This bar is welded to the fixed front beam of a racking truck and tells the moving breaker where it is. Take y from the beam's rear face and x from the bar's centreline.

It slides in a window 25.6 x 8.5 mm. A blocker 5 mm thick and 18 mm long, centred at x = −5, must drop through the bar at y = 62 and, after 200 mm of travel, at y = 262. It may drop no more than 1.5 mm away from either place.

An earthing bolt, 12 mm wide and 8 mm thick, enters the right edge by 8 mm at y = 180. In service it faces y = 380 and must find solid edge. Cranked against that bolt, the truck pulls with 5.3 kN. Two 4 mm pins are pressed into the left edge at y = 41 and 321, at mid-thickness.

A wall stands at y = 398. 2,000 a year.

The window sets the section: 25 x 8 mm leaves 0.3 mm a side. The bar is 394 mm long. It therefore reaches 8 mm past the earthing bolt's edge in service, and stops 4 mm short of the wall.

Each blocker window is 20.4 mm long for a toe of 18, which gives 1.2 mm of play either way, inside the allowed 1.5. It is 6 mm wide for the 5 mm plate.

The bolt's notch is 8 mm deep and 15 mm long, and it decides the material. Only 17 x 8 mm remains there. The 5.3 kN pull gives 39 MPa, and acting 12.5 mm off that section's centre it adds 172 MPa of bending. The sum, 211 MPa, is too near the yield of S235, so I use S355.

The outline, windows and notch are laser-cut in one pass. The two 4 mm pin holes are then drilled through the edge in a jig, and the bar is coated after welding.

The model, in CadQuery:

```python
"""Interlock bar. Here y runs from the beam's front face, so each y is BEAM_T (4 mm) more than in the brief; z runs up from the bar's underside."""

import cadquery as cq

BEAM_T = 4  # stays elastic under the 5.3 kN that the crank gives against a barred truck
RACK_TRAVEL = 200
BAR_W = 25
BAR_T = 8
BAR_NOTCH = 8
BLOCKER_Y = 66
INTERLOCK_X = 88.5
INTERLOCK_END = 398
VANE_PIN_YS = (45, 325)
EARTH_TRAVEL = 12
EARTH_BOLT = (INTERLOCK_X + BAR_W / 2 - BAR_NOTCH + EARTH_TRAVEL, INTERLOCK_END - RACK_TRAVEL - 14)
EARTH_BOLT_W = 12
ANCHOR_D = 4
PLATE_T = 5
BLOCKER_X = 83.5  # middle plane of the blocker; like INTERLOCK_X, it counts from the breaker's middle
BLOCKER_W = 18
BLOCKER_PLAY = 1.2

result = (
    cq.Workplane("XY")
    .moveTo(0, (BEAM_T + INTERLOCK_END) / 2)
    .rect(BAR_W, INTERLOCK_END - BEAM_T)
    .extrude(BAR_T)
    .pushPoints([(BLOCKER_X - INTERLOCK_X, BLOCKER_Y + y) for y in (0, RACK_TRAVEL)])
    .rect(PLATE_T + 1, BLOCKER_W + 2 * BLOCKER_PLAY)
    .cutBlind(BAR_T)
    .pushPoints([(BAR_W / 2, EARTH_BOLT[1])])
    .rect(2 * BAR_NOTCH, EARTH_BOLT_W + 3)
    .cutBlind(BAR_T)
    .copyWorkplane(cq.Workplane("YZ", origin=(-BAR_W / 2, 0, 0)))
    .pushPoints([(y, BAR_T / 2) for y in VANE_PIN_YS])
    .circle(ANCHOR_D / 2)
    .cutBlind(BAR_W)
)
```
